A welding robot's wrist head tilts in a fork. On one side it needs a pivot, through which a drive shaft also passes. Datum: the head's seat face, outward positive.
- Head: 32 mm pilot bore, four M3 on a 39 circle, in a counterbore 47 across and 10 deep.
- Fork bearing: 30 × 47 × 9, from 11 to 20; the inner ring is fixed to this part and the outer one floats.
- Drive shaft: 8 mm, up to 5,000 rpm, in two 8 × 19 × 6 bearings with pressed outer rings. A gear's collar ends at -7; a pulley begins at 25.
- Load: 630 N at the fork bearing.
- It must come out sideways for service.
- Yearly quantity: 400.

The pivot is also a cartridge for the drive shaft, so both sets of bearing seats have to share one axis. Turning it in C45 and grinding the seats gives that.

Length comes from the neighbours: -7 to 25. A small bearing sits in each end, as far apart as possible, against the shoulders of a 16 mm bore.

Outside, a pilot 7 long centres it in the head. A flange 46 across and 5 thick fits the counterbore and takes four M3 screws. A shoulder 32.8 across then leads to the 30 mm seat, just small enough to leave room for the screw heads. A circlip groove behind the seat locks the inner ring, since the outer one floats and can't hold it.

The 630 N acts 15.5 from the seat face, about 10 N m, which pilot and flange take easily.

CAD program (build123d, mm):

```python
"""J5 journal. z runs outward from the middle of the wrist head, so the head's seat face is at z = 28."""

import math
from collections import namedtuple
from build123d import *

GROUND = Location()
LEAD_IN = 0.5
PILOT_PLAY = 0.04  # off the diameter of every spigot
TIGHT = 0.005  # interference of a bearing's seats: k5 on a shaft, M6 in a housing
PITCH = {3: 0.5, 4: 0.7, 5: 0.8, 6: 1, 8: 1.25, 10: 1.5, 12: 1.75, 16: 2}
CLEAR = {3: 3.4, 4: 4.5, 5: 5.5, 6: 6.6, 8: 9, 10: 11, 12: 13.5, 16: 18}
TAP_DRILL = {3: 2.5, 4: 3.3, 5: 4.2, 6: 5, 8: 6.8, 10: 8.5, 12: 10.2, 16: 14}
DRILL_POINT = 0.182  # of the diameter, 140 degrees
ADD = Mode.ADD
CUT = Mode.SUBTRACT
Holes = namedtuple("Holes", "axis way face points kind d depth through sink", defaults=(False, None))
Via = namedtuple("Via", "u v")  # a point that an arc passes through


def polar(r, angle, centre=(0, 0)):
    return centre[0] + r * math.cos(math.radians(angle)), centre[1] + r * math.sin(math.radians(angle))


def ring(circle, count, start=0.0, centre=(0, 0)):
    return [polar(circle / 2, start + 360 * k / count, centre) for k in range(count)]


def xyz(axis, u, v, w):
    return Vector({"X": (w, u, v), "Y": (u, w, v), "Z": (u, v, w)}[axis])


def along(axis, way, u, v, w):
    """A place whose z points along an axis, one way or the other."""
    return Plane(xyz(axis, u, v, w), x_dir=xyz(axis, 1, 0, 0), z_dir=xyz(axis, 0, 0, way)).location


FORK_GAP = 39
BAY_X = 48
PULLEY_X = 53
J5_BEARING = (30, 47, 9)
SMALL_BEARING = (8, 19, 6)
JOURNAL_X, JOURNAL_D, JOURNAL_PILOT, JOURNAL_FLANGE = 28, 46, 32, 5
JOURNAL_TAPS = Holes("X", 1, JOURNAL_X, ring(39, 4, 45), "tap", 3, 8)
MITRE_BACK = 20
SHAFT_SEAT = MITRE_BACK + 1  # where the first bearing behind a mitre gear begins


def segments(points):
    """The lines and arcs of a closed outline of corners (u, v), rounded corners (u, v, radius) and Via points."""
    run = []
    for before, here, after in zip(points[-1:] + points[:-1], points, points[1:] + points[:1]):
        p = Vector(*here[:2])
        if isinstance(here, Via):
            run.append((Vector(*before[:2]), p, Vector(*after[:2])))
        elif len(here) == 3 and here[2]:
            a, b = (Vector(*before[:2]) - p).normalized(), (Vector(*after[:2]) - p).normalized()
            half = math.acos(a.dot(b)) / 2
            reach = here[2] / math.tan(half)
            run.append((p + a * reach, p + (a + b).normalized() * (here[2] / math.sin(half) - here[2]), p + b * reach))
        else:
            run.append((p,))
    out = []
    for this, following in zip(run, run[1:] + run[:1]):
        if len(this) == 3:
            out.append(this)
        if (this[-1] - following[0]).length > 1e-6:
            out.append((this[-1], following[0]))
    return out


def face_of(points, place):
    edges = [[place(p.X, p.Y) for p in s] for s in segments(list(points))]
    return Face(Wire([Edge.make_line(*e) if len(e) == 2 else Edge.make_three_point_arc(*e) for e in edges]))


def turned(axis, centre, points, mode=ADD):
    """A section of (radius, place along the axis) revolved about an axis through centre."""
    section = face_of(points, lambda r, w: xyz(axis, centre[0], centre[1] + r, w))
    return revolve(section, Axis(xyz(axis, *centre, 0), xyz(axis, 0, 0, 1)), mode=mode)


def drilled_depth(holes):
    """How deep the drill's full diameter goes."""
    return holes.depth + (0 if holes.through else {"tap": 2.5 * PITCH.get(holes.d, 0), "ream": 2, "drill": 0}[holes.kind])


def drill_d(holes):
    return {"tap": TAP_DRILL.get(holes.d), "ream": round(holes.d - 0.2, 1), "drill": holes.d}[holes.kind]


def drill(*patterns, frame=GROUND):
    """Patterns of drilled, tapped and reamed holes, with their counterbores."""
    tools = []
    for h in patterns:
        top, core, deep = (3 if h.sink else 0), drill_d(h) / 2, drilled_depth(h)
        section = [(0, top)] + ([(h.sink[0] / 2, top), (h.sink[0] / 2, -h.sink[1]), (h.d / 2, -h.sink[1])] if h.sink else [(h.d / 2, 0)]) + [(h.d / 2, -h.depth)]
        if h.through:
            section += [(0, -h.depth)]
        else:
            section += ([(core, -h.depth), (core, -deep)] if deep > h.depth else []) + [(0, -deep - 2 * core * DRILL_POINT)]
        tool = Solid.revolve(face_of(section, lambda r, w: Vector(r, 0, w)), 360, Axis.Z)
        tools += [tool.moved(frame * along(h.axis, h.way, *p, h.face)) for p in h.points]
    add(tools, mode=CUT)


JOURNAL_HOLES = Holes("Z", 1, JOURNAL_X + JOURNAL_FLANGE, JOURNAL_TAPS.points, "drill", CLEAR[3], JOURNAL_FLANGE, True)
SMALL_SEAT_R, SMALL_BORE = (SMALL_BEARING[1] - TIGHT) / 2, 16


def housed_bearings(a, b):
    """The bore of a cartridge from b back to a, with a 698 bearing at each end."""
    r, wide, c = SMALL_SEAT_R, SMALL_BEARING[2], 0.3
    return [(r + c, b), (r, b - c), (r, b - wide), (SMALL_BORE / 2, b - wide), (SMALL_BORE / 2, a + wide), (r, a + wide)]


CLIP_GROOVE = (28.6, BAY_X, 1.6)  # DIN 471 30 x 1.5: diameter, where it begins, width


def journal_section(groove=True):
    pilot, flange, seat, (root, at, wide) = (JOURNAL_PILOT - PILOT_PLAY) / 2, JOURNAL_X + JOURNAL_FLANGE, (J5_BEARING[0] + TIGHT) / 2, CLIP_GROOVE
    return [(SMALL_SEAT_R, SHAFT_SEAT), (pilot - LEAD_IN, SHAFT_SEAT), (pilot, SHAFT_SEAT + LEAD_IN), (pilot, JOURNAL_X), (JOURNAL_D / 2, JOURNAL_X), (JOURNAL_D / 2, flange),
            (seat + 1.4, flange), (seat + 1.4, FORK_GAP), (seat, FORK_GAP), *([(seat, at), (root / 2, at), (root / 2, at + wide), (seat, at + wide)] if groove else []),
            (seat, PULLEY_X - LEAD_IN), (seat - LEAD_IN, PULLEY_X)] + housed_bearings(SHAFT_SEAT, PULLEY_X)


with BuildPart() as journal:
    turned("Z", (0, 0), journal_section())
    drill(JOURNAL_HOLES)

result = journal.part
```
